On the side of a robot's wrist a bearing ring has to stand 8 mm off a machined boss, and this piece fills that space and covers the boss. The boss is pear-shaped: a 66 mm radius round the wrist's bend axis and a 40 mm radius 92 mm away from it. The ring is 132 mm across, is held by eight M4 screws on a 120 mm circle that run on into the boss, and centres itself in the boss with a 104 mm spigot that passes through this piece. A cable box swings past 12 mm above its outer face, and 200 wrists are built a year.

Here the piece only has to be flat and of even thickness, so I cut it by laser from 8 mm 6061-T6 plate, in the outline of the boss. Aluminium keeps weight off the end of the arm, and the plate is only squeezed between two faces.

The bore is 105 mm, 0.5 mm a side larger than the ring's spigot. The plate must not centre the ring; the boss does that. Eight 4.5 mm holes let the ring's screws through.

Those screws clamp only the round end. Three M5 screws hold the narrow end, at 121 mm and about 95 mm from the axis, outside the ring. Their counterbores are 5 mm deep, so the heads lie flush under the swinging box, and 3 mm of plate remain beneath them. The counterbores are the only milling. Powder coat finishes the rim and the outer face beyond the ring. The back, the ring's 132 mm seat and the counterbores are masked, because paint between clamped faces or under the screw heads creeps and slackens the screws.

The part in build123d (millimetres):

```python
"""Oval plate."""

import math
from typing import NamedTuple
from build123d import *

CUT = Mode.SUBTRACT
WAYS = {"+x": (1, 0, 0), "-x": (-1, 0, 0), "+y": (0, 1, 0), "-y": (0, -1, 0), "+z": (0, 0, 1), "-z": (0, 0, -1)}
PITCH = {3: 0.5, 4: 0.7, 5: 0.8, 6: 1, 8: 1.25, 10: 1.5, 12: 1.75, 16: 2}  # ISO 261
TAP_DRILL = {3: 2.5, 4: 3.3, 5: 4.2, 6: 5, 8: 6.8, 10: 8.5, 12: 10.2, 16: 14}
CLEARANCE = {3: 3.4, 4: 4.5, 5: 5.5, 6: 6.6, 8: 9, 10: 11, 12: 13.5, 16: 17.5}  # ISO 273
COUNTERBORE = {4: 8, 5: 10, 6: 11, 8: 15, 10: 18, 12: 20, 16: 26}
DRILL_POINT = 118
EDGE_BREAK = 0.5  # chamfer that chamfered() gives a hole's mouth; no hole here has it


def polar(r, angle, centre=(0, 0)):
    return centre[0] + r * math.cos(math.radians(angle)), centre[1] + r * math.sin(math.radians(angle))


def circle_of(d, count, start=0.0, centre=(0, 0)):
    return [polar(d / 2, start + 360 * k / count, centre) for k in range(count)]


def spots(axis, level, points):
    """Points in space from points on the plane square to an axis; they give the other two of x, y, z in that order."""
    return [{"x": (level, u, v), "y": (u, level, v), "z": (u, v, level)}[axis[-1]] for u, v in points]


def facing(point, way):
    return Location(Plane(point, z_dir=WAYS.get(way, way)))


class Holes(NamedTuple):
    """Like holes. way: out of the metal; depth: of the full diameter; thread: size, depth and a fine pitch; flat: a counterbore or spot face;
    lead: the chamfer of the mouth."""
    at: list
    way: tuple
    d: float
    depth: float
    thread: tuple = ()
    flat: bool = False
    ream: bool = False
    lead: float = 0

    def pitch(self):
        return self.thread[2] if len(self.thread) > 2 else PITCH[self.thread[0]]

    def mouth(self):
        """The diameter in the face, over the thread and the chamfer."""
        return (self.thread[0] if self.thread else self.d) + 2 * self.lead

    def chamfered(self):
        return self._replace(lead=EDGE_BREAK)

    def reversed(self):
        """The same through holes, from their far end."""
        return self._replace(at=[tuple(Vector(p) - Vector(self.way) * (self.depth - 0.5)) for p in self.at], way=tuple(-Vector(self.way)), depth=self.depth + 3)

    def seen_from(self, place):
        local = Plane(place)
        way = local.to_local_coords(local.origin + Vector(self.way))
        return self._replace(at=[tuple(local.to_local_coords(Vector(p))) for p in self.at], way=tuple(way))


def tapped(at, way, m, depth, through=False):
    return Holes(at, WAYS.get(way, way), TAP_DRILL[m], depth + (3.75 if through else 2.5) * PITCH[m], (m, depth + through * 2 * PITCH[m]))


class Screws(NamedTuple):
    """A pattern of screws. at: on the face with the threads; way: toward the heads; grip: from that face to the heads."""
    at: list
    way: str | tuple
    m: int
    length: float
    grip: float

    def lifted(self, by):
        return [tuple(Vector(p) + Vector(WAYS.get(self.way, self.way)) * by) for p in self.at]

    def threads(self, through=0):
        return tapped(self.at, self.way, self.m, through or math.ceil(self.length - self.grip + 2 * PITCH[self.m]), bool(through))

    def holes(self):
        return Holes(self.lifted(self.grip), WAYS[self.way], CLEARANCE[self.m], self.grip + 0.5)

    def sinks(self, depth):
        return Holes(self.lifted(self.grip + depth), WAYS[self.way], COUNTERBORE[self.m], depth, flat=True)

    def places(self, link=Location()):
        return [link * facing(p, self.way) for p in self.lifted(self.grip)]


OVAL, OVAL_Y = (66, 40, 92), (-102, -110)  # radii, distance between them
OVAL_PILOT = (104, 5)  # the bore in the boss that centres the ring's spigot: diameter, depth


def placed(point, way, right):
    return Location(Plane(point, x_dir=right, z_dir=WAYS[way]))


def on(place, points, lift=0):
    return [tuple((place * Pos(u, v, lift)).position) for u, v in points]


X = WAYS["+x"]
OVAL_AT, OVAL_BORE = placed((0, OVAL_Y[0], 0), "-y", X), OVAL_PILOT[0] + 1
OVAL_SCREWS = Screws(on(OVAL_AT, [(-121, 0), (-90, -30), (-90, 30)]), "-y", 5, 12, 3)
RING_SCREWS = Screws(on(OVAL_AT, circle_of(120, 8)), "-y", 4, 20, 12.5)


def level(axis, w):
    return {"x": Plane.YZ.offset(w), "y": Plane.XZ.offset(-w), "z": Plane.XY.offset(w)}[axis]


def outline(points, cubic=False):
    """A face through corners (u, v), or (u, v, radius) where they are rounded; for lofts, the roundings are cubics."""
    corners, runs = [Vector(p[0], p[1]) for p in points], []
    for k, corner in enumerate(corners):
        radius = points[k][2] if len(points[k]) > 2 else 0
        back, on = (corners[k - 1] - corner).normalized(), (corners[(k + 1) % len(corners)] - corner).normalized()
        half = math.radians(back.get_angle(on)) / 2
        reach = radius / math.tan(half)
        handle = reach - 4 / 3 * radius * math.tan((math.pi / 2 - half) / 2)
        middle = (corner + back * handle, corner + on * handle) if cubic else (corner + (back + on).normalized() * (radius / math.sin(half) - radius),)
        runs.append((corner + back * reach, *middle, corner + on * reach) if radius else (corner,))
    edges = []
    for run, following in zip(runs, runs[1:] + runs[:1]):
        if len(run) > 1:
            edges.append(Edge.make_bezier(*run) if cubic else Edge.make_three_point_arc(*run))
        if (following[0] - run[-1]).length > 1e-6:
            edges.append(Edge.make_line(run[-1], following[0]))
    return Face(Wire(edges))


def inset(points, by):
    """The same corners with every side moved inward."""
    corners = [Vector(p[0], p[1]) for p in points]
    hand = math.copysign(1, sum(a.cross(b).Z for a, b in zip(corners, corners[1:] + corners[:1])))
    moved = []
    for k, corner in enumerate(corners):
        come, go = (corner - corners[k - 1]).normalized(), (corners[(k + 1) % len(corners)] - corner).normalized()
        a, b = Vector(-come.Y, come.X) * hand, Vector(-go.Y, go.X) * hand
        point = corner + (a + b) * (by / (1 + a.dot(b)))
        radius = points[k][2] if len(points[k]) > 2 else 0
        moved.append((point.X, point.Y, radius and max(radius - by * math.copysign(1, come.cross(go).Z * hand), 1)))
    return moved


def pear(r0, r1, distance, turn=0):
    """Two circles, at the origin and further along, with their tangents."""
    lean = math.degrees(math.acos((r0 - r1) / distance))
    far, big, small = polar(distance, turn), (180 - lean) / 2, lean / 2
    return [polar(r1 / math.cos(math.radians(small)), turn + a, far) + (r1,) for a in (-small, small)] + \
           [polar(r0 / math.cos(math.radians(big)), turn + 180 + a) + (r0,) for a in (-big, big)]


def prism(axis, points, start, end, draft=0, edge=0, mode=Mode.ADD):
    """An outline drawn out along an axis; it narrows by the draft toward its end, whose edge may be rounded."""
    first = level(axis, start) * outline(points)
    if not draft and not edge:
        return extrude(first, end - start, dir=WAYS["+" + axis], mode=mode)
    last = level(axis, end) * outline(inset(points, abs(end - start) * math.tan(math.radians(draft))))
    body = Solid.make_loft([first.outer_wire(), last.outer_wire()], ruled=True)
    if edge:
        body = body.fillet(edge, body.faces().sort_by(Axis((0, 0, 0), WAYS["+" + axis]))[-1 if end > start else 0].edges())
    return add(body, mode=mode)


def turned(axis, profile, at=(0, 0), mode=Mode.ADD):
    """A profile of (radius, place along the axis) revolved."""
    centre, way = Vector(spots(axis, 0, [at])[0]), Vector(WAYS["+" + axis])
    seam = Vector(0, 1, 0) if axis != "y" else Vector(0, 0, -1)
    return revolve(Plane(centre, x_dir=seam, z_dir=seam.cross(way)) * outline(profile), Axis(centre, way), mode=mode)


def disc(axis, d, start, end, at=(0, 0), bore=0, mode=Mode.ADD):
    return turned(axis, [(bore / 2, start), (d / 2, start), (d / 2, end), (bore / 2, end)], at, mode)


def drill(*patterns):
    for holes in patterns:
        r, point = holes.d / 2, 0 if holes.flat else holes.d / 2 / math.tan(math.radians(DRILL_POINT / 2))
        mouth = [(holes.mouth() / 2, 0)] + [(holes.mouth() / 2 - holes.lead, -holes.lead)] * bool(holes.lead)
        thread = [(holes.thread[0] / 2, -holes.thread[1]), (r, -holes.thread[1])] if holes.thread else []
        tool = Solid.revolve(Plane.XZ * outline([(0, 0), *mouth, *thread, (r, -holes.depth), (0, -holes.depth - point)]), 360, Axis.Z)
        with Locations(*[facing(p, holes.way) for p in holes.at]):
            add(tool, mode=CUT)


OVAL_HOLES = [holes.seen_from(OVAL_AT) for holes in (OVAL_SCREWS.sinks(OVAL_Y[0] - OVAL_Y[1] - OVAL_SCREWS.grip), OVAL_SCREWS.holes(), RING_SCREWS.holes())]

with BuildPart() as plate:
    prism("z", pear(*OVAL, 180), 0, OVAL_Y[0] - OVAL_Y[1])
    disc("z", OVAL_BORE, 0, 10, mode=CUT)
    drill(*OVAL_HOLES)

result = plate.part
```
